Four open tube ends on the etcher's process stand need closing, so that dirt and cleaning water stay out and nothing falls out into the cleanroom. The tubes are square, 50 x 50 mm with a 3 mm wall and outer corners of 3 mm radius, in mild steel. Two ends point up, on top of the columns. Two point forward, on the arms that carry the chamber, and there the chamber's wall stands 12 mm in front of the tube's end. The chamber rests on top of these arms and is bolted flat against their inner sides, sheet guards lie flat against their outer sides, and chamber and guards both reach past the tube's end. Each arm butts against the front of its column, and its top is 3 mm higher than the column's end. The closure carries no load beyond a knock. The stand is welded and then powder coated, and it is wiped down with alcohol. Once closed, the ends are never opened again. We need 160 a year.

The end only has to be shut for good, so a flat plate welded on is enough. A plastic plug would leave a gap that holds dirt, and it couldn't go through the coating oven.

I give the plate the tube's own outline, 50 x 50 mm with 3 mm corners. On the arms the weld then runs along one flush edge all round. On a column it does so on three sides; on the fourth the plate's edge meets the end of the arm's top wall, level with it, and is welded to that. The bead must be ground flush before coating, so that nothing stands proud to catch a cloth, tilt the chamber, jam it between the arms or hold off a guard. It is 3 mm thick like the tube's wall, so both sides of the seam take the heat alike. On the arms that leaves 9 mm to the chamber.

The plate is laser-cut from S235, the same steel as the tube, and coated with the frame. It has no holes and no right or wrong side, so one piece serves all four ends.

The model, in CadQuery:

```python
"""Tube cap."""

import cadquery as cq

TUBE = 50
TUBE_WALL = 3

cap = (
    cq.Workplane("XY")
    .rect(TUBE, TUBE)
    .extrude(TUBE_WALL)
    .edges("|Z")
    .fillet(TUBE_WALL)
)

result = cap
```
